Four of these hold the legs of a spraying drone to the underside of its 2 mm body plate, and a broken leg must come out with a hand key. Take as datum the point where the leg's axis meets the plate's underside. The leg is an 18 mm tube with 1 mm wall that leans outward 20° from upright and meets the ground skid 452 mm down its length. The plate has M4 clearance holes 17 mm fore and aft of the datum and a third 46 mm inboard, all screwed from above. A hard landing pushes up on the skid with 129 N at each leg. Mud and fertiliser reach the part. At 100 craft a year, 400 are needed.

The foot is 155 mm outboard of the socket, so a landing tries to tear its inner side off the plate: 129 x 0.155 = 20 N m. A brace reaches in to the third screw, which then pulls with 20 / 0.046 = 435 N, little for an M4. The brace is a rib 8 mm thick with a window through it, so the load runs along its edges.

The flange is 46 mm long for the two outer screws. All three threads are cut in the socket, so no nuts are needed under the plate.

The leg sits in an 18.1 mm bore and is held over 46 mm. Two M3 screws close a 1.5 mm slit on the outer side, where a key reaches them and the leg can be drawn out downward.

Milling from 6061-T6 suits 400 a year and cuts the 20° face and the bore truly to each other. Bare, this alloy pits under wet fertiliser, so the socket is black anodised.

The model, in FreeCAD:

```python
"""Leg socket. Origin on the datum, z up the leg and y outward: the plate's face lies 20° off the XY plane."""

import math
import FreeCAD as App
import Part
from FreeCAD import Vector

PITCH = {2.5: 0.45, 3: 0.5, 4: 0.7, 5: 0.8, 8: 1.25}
CLEAR = {2.5: 2.9, 3: 3.4, 4: 4.5, 5: 5.5}
LEAD = 0.5
FIT = 0.1  # play of a tube in its milled clamp
SLIT = 1.5
SAW_D = 40  # the slits run out at the slitting saw's radius
CLAMP_BLEND = 5.5
SEAT_D = 6.5
SPLAY = 20
LEG_D = 18
LEG_SEAT = 10
LEG_SOCKET_R, LEG_SOCKET_L, LEG_FLANGE, LEG_SCREW_X = 11.5, 56, (46, 15, 9), 17  # flange: length, inward reach, thickness
LEG_LUG, LEG_PINCH, LEG_PINCH_ALONG, LEG_LUG_FROM, LEG_SAW = (11, 17), 13.5, (38, 50), 32, (26.5, 38)
BRACE_T, BRACE_IN, BRACE_SCREW, BRACE_W, BRACE_THREAD = 8, 56, 46, 7, 7.5
X = Vector(1, 0, 0)
Z = Vector(0, 0, 1)


def turn(point, angle):
    a = math.radians(angle)
    return (point[0] * math.cos(a) - point[1] * math.sin(a), point[0] * math.sin(a) + point[1] * math.cos(a))


def bore(at, way, d, depth, lead=0):
    hole = Part.makeCylinder(d / 2, depth, at, way)
    if lead:
        hole = hole.fuse(Part.makeCone(d / 2 + lead, d / 2, lead, at, way))
    return hole


def pilot_depth(m, thread):
    return thread + 3 * PITCH[m]


def tapped(at, way, m, thread):
    """A blind thread, with the tap drill's hole and point beyond it."""
    core, depth = (m - PITCH[m]) / 2, pilot_depth(m, thread)
    hole = Part.makeCylinder(m / 2, thread, at, way)
    drill = Part.makeCylinder(core, depth, at, way)
    point = Part.makeCone(core, 0, 0.6 * core, at + way * depth, way)
    return hole.multiFuse([drill, point])


def block(xs, ys, zs):
    return Part.makeBox(xs[1] - xs[0], ys[1] - ys[0], zs[1] - zs[0], Vector(xs[0], ys[0], zs[0]))


def across(width):
    return (-width / 2, width / 2)


def blend_points(radius, half, side, blend):
    """Start, middle and end of the blend from a flat at x = half to the sleeve, toward +y or -y."""
    centre = Vector(half + blend, side * math.sqrt((radius + blend) ** 2 - (half + blend) ** 2), 0)
    to_flat = Vector(-1, 0, 0)
    to_sleeve = centre * (-1 / centre.Length)
    to_middle = to_flat + to_sleeve
    to_middle.normalize()
    return [centre + way * blend for way in (to_flat, to_middle, to_sleeve)]


def clamp_section(radius, lug, brace, blend):
    """Section of a milled clamp: a sleeve with a lug toward +y and a brace toward -y."""
    lug_flat, lug_mid, lug_round = blend_points(radius, lug[0] / 2, 1, blend)
    brace_flat, brace_mid, brace_round = blend_points(radius, brace[0] / 2, -1, blend)
    right = [
        Vector(brace[0] / 2, -brace[1], 0), brace_flat, brace_mid, brace_round,
        Vector(radius, 0, 0),
        lug_round, lug_mid, lug_flat, Vector(lug[0] / 2, lug[1], 0),
    ]
    left = [Vector(-p.x, p.y, 0) for p in reversed(right)]
    edges = []
    for p, following in ((right, left), (left, right)):
        edges += [
            Part.LineSegment(p[0], p[1]).toShape(),
            Part.Arc(p[1], p[2], p[3]).toShape(),
            Part.Arc(p[3], p[4], p[5]).toShape(),
            Part.Arc(p[5], p[6], p[7]).toShape(),
            Part.LineSegment(p[7], p[8]).toShape(),
            Part.LineSegment(p[8], following[0]).toShape(),
        ]
    return Part.Face(Part.Wire(edges))


def side_prism(points, width):
    """A side view of (y, z) points, extruded over the width along x."""
    corners = [Vector(-width / 2, y, z) for y, z in points]
    return Part.Face(Part.makePolygon(corners + corners[:1])).extrude(Vector(width, 0, 0))


def saw_cut(start, end):
    """The slit that a slitting saw leaves between two places of its arbor."""
    run = block(across(SLIT), (end[0] - SAW_D / 2, end[0] + SAW_D / 2), (start[1], end[1]))
    saw = Part.makeCylinder(SAW_D / 2, SLIT, Vector(-SLIT / 2, end[0], end[1]), X)
    return run.fuse(saw).removeSplitter()


def under_plate(inward, drop):
    """A point of the leg socket's side view, from its place under the plate."""
    return turn((-inward, -drop), -SPLAY)


length, reach, thick = LEG_FLANGE
section = clamp_section(LEG_SOCKET_R, LEG_LUG, (BRACE_T, BRACE_IN), CLAMP_BLEND)
section.translate(Vector(0, 0, -LEG_SOCKET_L))
socket = section.extrude(Vector(0, 0, LEG_SOCKET_L - thick))
socket = socket.multiFuse([
    block(across(length), (-reach, LEG_SOCKET_R), (-thick, BRACE_IN)),
    block(across(BRACE_T), (-BRACE_IN, 0), (-thick, BRACE_IN)),
]).removeSplitter()

side = side_prism([
    under_plate(BRACE_IN, 0),
    under_plate(BRACE_IN, BRACE_W),
    (-LEG_SOCKET_R, -LEG_SOCKET_L),
    (LEG_LUG[1], -LEG_SOCKET_L),
    (LEG_LUG[1], -LEG_LUG_FROM),
    (LEG_SOCKET_R, -LEG_LUG_FROM + LEG_LUG[1] - LEG_SOCKET_R),
    (LEG_SOCKET_R, -LEG_SOCKET_R * math.tan(math.radians(SPLAY))),
], length)
side = side.makeFillet(CLAMP_BLEND, [
    e for e in side.Edges
    if abs(e.CenterOfMass.x) < 0.01 and abs(e.CenterOfMass.y - LEG_SOCKET_R) < 0.01 and e.CenterOfMass.z < -thick
])
window = side_prism([
    under_plate(BRACE_SCREW, BRACE_W - 1),
    (-reach - 2, -LEG_SOCKET_L + 20),
    (-reach - 2, 0),
], length)
window = window.makeFillet(3.5, [e for e in window.Edges if abs(e.CenterOfMass.x) < 0.01])
socket = socket.common(side.cut(window)).removeSplitter()

socket = socket.cut(bore(Vector(0, 0, -LEG_SOCKET_L), Z, LEG_D + FIT, LEG_SOCKET_L - LEG_SEAT, LEAD))
socket = socket.cut(saw_cut((LEG_SAW[0], -LEG_SOCKET_L - SAW_D), (LEG_SAW[0], -LEG_SAW[1])))
for along in LEG_PINCH_ALONG:
    socket = socket.cut(bore(Vector(LEG_LUG[0] / 2, LEG_PINCH, -along), X, SEAT_D, LEG_SOCKET_R))
    socket = socket.cut(bore(Vector(0, LEG_PINCH, -along), X, CLEAR[3], LEG_SOCKET_R))
    socket = socket.cut(bore(Vector(0, LEG_PINCH, -along), X * -1, 3, LEG_SOCKET_R))
down = Vector(0, *under_plate(0, 1))
for x in (-LEG_SCREW_X, LEG_SCREW_X):
    socket = socket.cut(bore(Vector(x, 0, 0), down, 4, 2 * thick))
socket = socket.cut(tapped(Vector(0, *under_plate(BRACE_SCREW, 0)), down, 4, BRACE_THREAD))

result = socket.removeSplitter()
Part.show(result)
```
